- Carries a probe flange on top of a hand-driven XY stage. Depths are from the flange's seat, x and y from its axis.
- Flange: 70 mm across, with a 50.99 mm pilot 8 mm long and six M4 screws on 58.7 mm, at 30 degrees and every 60. In assembly a welded bellows unit, 48.25 mm wide, passes up through the plate.
- Two moving rails along Y, 8.3 mm wide and 8 mm high: tops 11.3 mm deep, inner sides at x ±32, M4 threads at x ±35.5, y ±12.5 and ±37.5. Fixed rails, equally high, start at x ±41.7.
- The plate below lies 19.7 mm deep between the rails.
- Four 8 x 40 mm stop pins at (±24, ±22.5) end 46 mm deep and take 85 N at 43 mm.
- Drive fitting on the front, y -49: two M3, x ±6.2, 4.15 mm deep.
- 184 N downward, or 140 N with 44 N sideways 213 mm above the seat; keep it light; 200 °C bakes.
- Build rate: 100 a year.

Everything that fixes the probe's place sideways is cut in one set-up: the two rail rebates, the flange's bore and the stop pins' holes. The stop circle is then true to the probe's axis and to the slide. The plate is milled from 6061-T6 and anodised; at about 93 cm³ it weighs 0.25 kg, a third of a steel one.

The bore is 51 H7. It holds the flange's pilot, and lets the 48.25 mm bellows unit through with 1.4 mm all round.

Between the rails a land 64 mm wide backs them. It is 7.7 mm high and so stays 0.7 mm off the plate below. Above the rails the plate is 80.6 mm wide, which stops 1.4 mm short of the fixed ones.

Each pin is pressed 13 mm deep. Its 85 N then loads the hole with 85/(8 x 13) + 6 x 85 x 30.5/(8 x 13²) = 12 MPa, little for this alloy. The 19 mm thickness leaves 4 mm over these holes. The rails' screw heads are sunk, because the flange overlaps some of them.

CAD program (CadQuery, mm):

```python
"""Top plate. Origin on the flange's axis in the underside, z up; the flange's seat lies at z = 19."""

from math import cos, radians, sin
import cadquery as cq

PLATE = 12.7
BREAK = 0.3
PRESS = 0.02
PITCH = {3: 0.5, 4: 0.7, 5: 0.8, 6: 1.0, 8: 1.25}
CLEARANCE = {3: 3.4, 4: 4.5, 5: 5.5, 6: 6.6, 8: 9.0}
COUNTERBORE = {3: 6.0, 4: 7.6, 5: 9.5, 6: 10.5, 8: 14.0}
M3_TAP = 7
M4_TAP = 10
CARRIAGE_TOP = 94.5
HEAD_SINK_M4 = 4.5
RAIL_W = 8.3
RAIL_H = 8
RAIL_PAIR = 18
RAIL_HOLES = (-37.5, -12.5, 12.5, 37.5)
RAIL_HOLE_OFF = 5.5
Y_WAY = 41
MIDDLE_Z = CARRIAGE_TOP + RAIL_H
MIDDLE_TOP = MIDDLE_Z + PLATE
MIDDLE_MID = MIDDLE_Z + PLATE / 2
Y_LAND_W = 2 * Y_WAY - RAIL_PAIR
TOP_W, TOP_L, TOP_T, TOP_FACE = Y_LAND_W + 2 * RAIL_W, 98, 19, 134.5
TOP_Z = TOP_FACE - TOP_T
Y_LAND_H = MIDDLE_TOP + RAIL_H - TOP_Z
TOP_OPENING = 51
STOP_PIN_D = 8
STOP_PIN_X = 24
STOP_PIN_Y = 22.5
STOP_HOLE_DEPTH = 14
STOP_DRILL_D = 7.8
STOP_DRILL_DEPTH = 15
FLANGE_BOLT_CIRCLE = 58.7
SPLIT_ANGLE = -15
FLANGE_SCREWS = (45, 105, 165)
SPINDLE_RISE = 21.5
Y_SPINDLE_Z = MIDDLE_MID + SPINDLE_RISE
RECEIVER_SCREW_OFF = 6.2


def on_circle(d, angles):
    """Places at these angles on a circle of diameter d."""
    return [(d / 2 * cos(radians(a)), d / 2 * sin(radians(a))) for a in angles]


SIDES = (-1, 1)
FLANGE_HOLES = on_circle(FLANGE_BOLT_CIRCLE, [SPLIT_ANGLE + half + a for half in (0, 180) for a in FLANGE_SCREWS])
STOP_PINS = [(s * STOP_PIN_X, t * STOP_PIN_Y) for s in SIDES for t in SIDES]
Y_INNER_HOLES = [(s * (Y_WAY - RAIL_HOLE_OFF), y) for s in SIDES for y in RAIL_HOLES]
ON_BASE = (True, True, False)


def tap_blind(wp, size, depth):
    """A thread at its major diameter; the tap drill goes three pitches deeper."""
    return wp.cboreHole(round(size - PITCH[size], 1), size, depth, depth + 3 * PITCH[size])


plate = cq.Workplane("XY").box(Y_LAND_W, TOP_L, Y_LAND_H, centered=ON_BASE)
plate = plate.union(
    cq.Workplane("XY", origin=(0, 0, Y_LAND_H)).box(TOP_W, TOP_L, TOP_T - Y_LAND_H, centered=ON_BASE)
)

# Opening, with its lead-in
plate = plate.faces(">Z").workplane(origin=(0, 0, 0)).hole(TOP_OPENING)
plate = plate.faces(">Z").edges("%CIRCLE").chamfer(BREAK)

# Stop pin bores, with their lead-in
plate = (
    plate.faces("<Z").workplane(origin=(0, 0, 0))
    .pushPoints(STOP_PINS)
    .cboreHole(STOP_DRILL_D, STOP_PIN_D - PRESS, STOP_HOLE_DEPTH, STOP_DRILL_DEPTH)
)
plate = plate.faces("<Z").edges(cq.selectors.RadiusNthSelector(0)).chamfer(BREAK)

# Rail screws
plate = (
    plate.faces(">Z").workplane(origin=(0, 0, 0))
    .pushPoints(Y_INNER_HOLES)
    .cboreHole(CLEARANCE[4], COUNTERBORE[4], HEAD_SINK_M4)
)

# Flange and receiver screws
plate = tap_blind(plate.faces(">Z").workplane(origin=(0, 0, 0)).pushPoints(FLANGE_HOLES), 4, M4_TAP)
plate = tap_blind(
    plate.faces("<Y").workplane(origin=(0, 0, 0))
    .pushPoints([(s * RECEIVER_SCREW_OFF, Y_SPINDLE_Z - TOP_Z) for s in SIDES]),
    3,
    M3_TAP,
)

result = plate
```
